- Encloses a belt drive and the back of a reducer on the flat outer cheek of a robot wrist, to IP65.
- Datum: the cheek's face and the reducer's axis. The cheek's face is rounded to 58.6 mm radius about that axis and runs 228 mm rearward.
- A gasket 1 mm thick lies between cheek and cover.
- Reducer: flange 107 mm across with screw heads up to 15 mm high; body 86 mm across up to 20 mm.
- Pulleys 52 mm across at the reducer's axis and 180 mm behind it, up to 35 mm high.
- Belt tensioner: a roller 32 mm across, 90 mm behind the axis, up to 34 mm high, which swings out as far as 30 mm to one side.
- M4 threads in the cheek at 36, 68, 152 and 214 mm behind the axis, 50, 46.5, 42 and 34 mm to each side.
- No load but knocks and washing.
- Make 300 a year, one per robot.

The contents set a drop shape: wide round the reducer, narrower toward the rear pulley. I mill it from 6061-T6 plate in two set-ups, which gives a flat sealing face and different depths inside.

The belt's room has a radius of 44 mm at the reducer, 1 mm round its body, and ends 30 mm behind the rear pulley's axis, 4 mm past its rim. The cover is 38 mm high with a 3 mm roof. On the gasket its inside is 36 mm above the cheek, 1 mm over the pulleys. A recess of 109 mm diameter, 15 mm deep, clears the reducer's flange and screw heads.

The outside is 59 mm in radius, so only 4.5 mm of wall is left round that recess, and the outer 0.4 mm of it stands past the cheek's edge. No screw fits there, and all eight sit behind the axis in the thicker flanks. Their heads are sunk to leave 11 mm of grip. The outer edge is rounded to 8 mm, so it sheds water and doesn't catch hoses.

CAD program (CadQuery, mm):

```python
"""Reducer cover. Z is the reducer's axis, called A5, and the rear lies toward -X. z = 0 is the sealing face, 1 mm off the cheek on its gasket."""

import math
import cadquery as cq

CLEARANCE = {4: 4.5}  # ISO 273 medium
COUNTERBORE = {4: 8}


def polar(radius, angle):
    return (radius * math.cos(math.radians(angle)), radius * math.sin(math.radians(angle)))


REDUCER_FLANGE = 107
A5_CROSS = -180
COVER_REAR, COVER_HALF = -227, 45
COVER_TAIL = [(x, s * y) for x, y in [(-68, 46.5), (-152, 42), (-214, 34)] for s in (-1, 1)]
COVER_RADIUS, COVER_HEIGHT = 59, 38
COVER_SCREWS = [(-36, -50), (-36, 50), *COVER_TAIL]
RECESS_DIAMETER, RECESS_DEPTH = REDUCER_FLANGE + 2, 15
COVER_WALL = 3
COVER_GRIP = 11
COVER_EDGE = 8
COVER_ROOM = (44, 30)  # the belt's room: its radius at A5; its half-width at the rear end, which lies as far behind the rear pulley's axis


def drop(radius, rear, half, corner, height):
    """A circle about the origin with tangents that run back to a narrower end with round corners."""
    angle = math.degrees(math.atan2(half, rear) - math.acos(radius / math.hypot(rear, half)))
    return (
        cq.Workplane("XY")
        .moveTo(*polar(radius, angle))
        .lineTo(rear, half)
        .lineTo(rear, -half)
        .lineTo(*polar(radius, -angle))
        .threePointArc((radius, 0), polar(radius, angle))
        .close()
        .extrude(height)
        .edges("|Z and <X")
        .fillet(corner)
    )


room = drop(COVER_ROOM[0], A5_CROSS - COVER_ROOM[1], COVER_ROOM[1], COVER_ROOM[1] - 4, COVER_HEIGHT - COVER_WALL)
recess = cq.Workplane("XY").circle(RECESS_DIAMETER / 2).extrude(RECESS_DEPTH)

result = (
    drop(COVER_RADIUS, COVER_REAR, COVER_HALF, 12, COVER_HEIGHT)
    .faces(">Z")
    .edges()
    .fillet(COVER_EDGE)
    .cut(room)
    .cut(recess)
    .faces(">Z")
    .workplane(origin=(0, 0, COVER_HEIGHT))
    .pushPoints(COVER_SCREWS)
    .cboreHole(CLEARANCE[4], COUNTERBORE[4], COVER_HEIGHT - COVER_GRIP)
)
```
